Five times a year we need the front cover of a six-legged robot. Take lengths forward from the robot's middle and heights from the top of its 2 mm floor plate. That plate is 104 mm wide, but up to 132 mm behind 158 mm, ends at 202 mm with 14 mm cut corners, and takes M3 screws from below at (±46, 183) and (0, 196). The next cover begins at 117.4 mm; it is 126 mm wide, 115 mm high and 2 mm thick. A leg leaves each side at 140 mm on a mount 34 mm wide, whose top screws reach 38 mm up, and a 4.2 mm loom passes 26 mm beside its axis, 4 mm up. The front face shows eight lamps, each a 4.3 mm stud, on a 20 mm circle, 83 mm up, on a unit with M2 screws on 20 x 20 mm. On top, 19 mm discs carry upright 45 mm stalks at ±25 mm, 140 mm forward.

A rounded shell with inner lugs would need a costly tool or many supports. At five a year I sinter it in PA12, with a 2 mm wall. It is open below, so the loose powder falls out.

Three lugs grow from the walls and stand on the floor plate, each with a heat-set M3 insert. Ahead of the side openings, the shell's lower edge surrounds the plate with 0.5 mm of play and hides its rim; the plate's wider part runs out through them. At the rear a 1.6 mm lip reaches under the next cover with 0.4 mm of play, which keeps the two skins in line.

The side openings run out through the rear edge and widen from 46 mm at the top to 56 mm at the bottom, where the loom passes. The crowned roof slopes by about 6° at the stalks, which would lean them 5 mm over their length. Two level round seats, 20 mm across, keep them upright. The face has eight lamp windows and four 2.2 mm screw holes.

The model, in CadQuery:

```python
"""Head, the front cover. Forward is -y, and z = 0 lies 17 mm above the top of the floor plate, here called the belly plate.
The hood is the next cover, and the tail is the robot's rear cover."""

import math
import cadquery as cq

CLEAR = {2: 2.2, 2.5: 2.7, 3: 3.4, 4: 4.3}
INSERT_D = 4
INSERT_L = 6
SERVO_D = 34
FACE = SERVO_D / 2
HIP_PITCH = 140
ROWS = (-HIP_PITCH, 0, HIP_PITCH)
NOSE_W = 104
NOSE_L = 404
NOSE_CUT = 14
WALL = 2
CHIN = -23
CROWN = 9
SHOULDER_R = 28
CHIN_R = 8
NOSE_R = 10
LIP = 6
HALF_W, HOOD_END, BODY_END = 63, 118, 210
HEAD_ROWS = [(-BODY_END, 61, 87), (-188, 62.2, 91.5), (-165, 62.8, 95), (-142, HALF_W, 97.2), (-HOOD_END, HALF_W, 98)]
ARCH_TOP, ARCH_W = 22, (48, 68)  # the openings for the hips
LUG_H = 9
CAP_SCREWS = [(-46, 183), (46, 183), (0, 196)]
LAMP_Z = 66
LAMP_R = 10
LAMPS = 8
LAMP_D = 5
LAMP_HOLES = (20, 20)
MARKER_D = 19
HEAD_MARKER = (25, -140, 96.5)


def nose_cutter(play=0.0):
    """The belly plate's two ends, which reach into head and tail."""
    return (
        cq.Workplane("XY", origin=(0, 0, -FACE))
        .rect(NOSE_W + 2 * play, NOSE_L + 2 * play)
        .extrude(CHIN)
        .edges("|Z")
        .chamfer(NOSE_CUT)
        .edges("|Z")
        .fillet(4)
    )


def cover_section(half, top, inset=0.0):
    """The body's outline from the front: upright sides, a crowned top, round shoulders."""
    crown_r = (half ** 2 + CROWN ** 2) / (2 * CROWN)
    side = top - crown_r + math.sqrt((crown_r - inset) ** 2 - (half - inset) ** 2)
    outline = (
        cq.Workplane("XY")
        .moveTo(inset - half, side)
        .lineTo(inset - half, CHIN + inset)
        .lineTo(half - inset, CHIN + inset)
        .lineTo(half - inset, side)
        .threePointArc((0, top - inset), (inset - half, side))
        .close()
        .val()
    )
    return (
        cq.Sketch()
        .face(outline)
        .vertices(">Y")
        .fillet(SHOULDER_R - inset)
        .reset()
        .vertices("<Y")
        .fillet(CHIN_R - inset)
        .reset()
    )


def cover_skin(rows, inset=0.0, nose=0):
    """The solid through the stations; nose (-1 front, 1 rear) is the end that is closed and rounded."""
    sections = []
    for y, half, top in rows:
        station = y - (nose * inset if y == nose * BODY_END else 0)
        plane = cq.Plane.named("XZ", (0, station, 0))
        sections.append(cover_section(half, top, inset).wires().val().moved(cq.Location(plane)))
    skin = cq.Workplane(obj=cq.Solid.makeLoft(sections))
    if nose:
        skin = skin.faces("<Y" if nose < 0 else ">Y").edges().fillet(min(NOSE_R, CHIN_R - 0.5) - inset)
    return skin


def hip_arches():
    arches = cq.Workplane("YZ")
    for y in ROWS:
        arches = arches.polyline([
            (y - ARCH_W[1] / 2, CHIN - 1),
            (y + ARCH_W[1] / 2, CHIN - 1),
            (y + ARCH_W[0] / 2, ARCH_TOP),
            (y - ARCH_W[0] / 2, ARCH_TOP),
        ]).close()
    return arches.extrude(HALF_W + 5, both=True)


def end_cover(rows, nose):
    """The shell of head or tail: open below, with a lip under the hood and three lugs that stand on the belly plate."""
    _, half, top = rows[-1 if nose < 0 else 0]
    screws = [(x, nose * y) for x, y in CAP_SCREWS]

    lugs = cq.Workplane("XY", origin=(0, 0, -FACE))
    for x, y in screws:
        centre = (x + math.copysign(10, x), y) if x else (x, y + nose * 10)
        lugs = lugs.pushPoints([centre]).slot2D(20 + 10, 10, 0 if x else 90)
    lugs = lugs.extrude(LUG_H).intersect(cover_skin(rows, WALL / 2, nose))

    rim = cq.Workplane("XZ", origin=(0, nose * (HOOD_END + 3), 0))
    lip = (
        rim.placeSketch(cover_section(half, top, WALL / 2 + 0.3)).extrude(nose * 3)
        .union(rim.placeSketch(cover_section(half, top, WALL + 0.4)).extrude(nose * (3 + LIP)))
        .cut(rim.placeSketch(cover_section(half, top, 2 * WALL)).extrude(nose * (3 + LIP)))
        .intersect(
            cq.Workplane("XY", origin=(0, 0, ARCH_TOP + 2))
            .box(2 * HALF_W, 2 * BODY_END, top, centered=(True, True, False))
        )
    )

    inserts = (
        cq.Workplane("XY", origin=(0, 0, -FACE))
        .pushPoints(screws)
        .circle(INSERT_D / 2)
        .extrude(INSERT_L + 1.5)
    )
    return (
        cover_skin(rows, 0, nose)
        .cut(cover_skin(rows, WALL, nose))
        .cut(hip_arches())
        .cut(nose_cutter(0.5))
        .union(lugs)
        .union(lip)
        .cut(inserts)
    )


x, y, z = HEAD_MARKER
markers = [(-x, y), (x, y)]

# level seats for the marker bases
seats = cq.Workplane("XY", origin=(0, 0, z)).pushPoints(markers).circle(MARKER_D / 2 + 0.5).extrude(-4.5)
seat_room = cq.Workplane("XY", origin=(0, 0, z)).pushPoints(markers).circle(MARKER_D / 2 + 0.5).extrude(5)

lamp_holes = (
    cq.Workplane("XZ", origin=(0, -BODY_END, LAMP_Z))
    .polarArray(LAMP_R, 180 / LAMPS, 360, LAMPS)
    .circle(LAMP_D / 2)
    .rarray(*LAMP_HOLES, 2, 2)
    .circle(CLEAR[2] / 2)
    .extrude(-WALL)
)

head = end_cover(HEAD_ROWS, -1).union(seats).cut(seat_room).cut(lamp_holes)

result = head
```
